A model car follows a wire stretched along its track, and two flexible guides under its deck hold that wire. Each guide needs a spacer that brings it down to the right height. The deck is a flat 4.8 mm cedar board with its underside 23.1 mm above the track; the guide's flat back, 18 mm across the car and 39.1 mm along it, must sit 18.3 mm above the track. Pushing the car onto the wire can load each guide with 5 N sideways, some 14 mm below the spacer. The car is stored in dry or damp rooms. Two spacers are needed a year.

The two heights leave 4.8 mm to fill, which is the deck's own thickness, so strip cedar of that thickness needs only sawing. Being the same wood as the deck, it also suits the same glue.

I make it 19 x 40 mm, about half a millimetre larger all round than the guide's back, so the guide can be placed by eye and still be backed everywhere. The side push tips the block with 5 x 19 = 95 N mm. Over a glued face 19 wide and 40 long that is about 0.04 MPa, so the plain block needs no screws or flanges.

The model, in build123d:

```python
"""Guide block. z = 0 is its top face, glued to the deck's underside 23.1 above the track; x runs across the car."""

from build123d import *

DECK_T = 4.8
BLOCK_L = 40
BLOCK_W = 19
DOWN = Align.CENTER, Align.CENTER, Align.MAX

with BuildPart() as block:
    Box(BLOCK_W, BLOCK_L, DECK_T, align=DOWN)

result = block.part
```
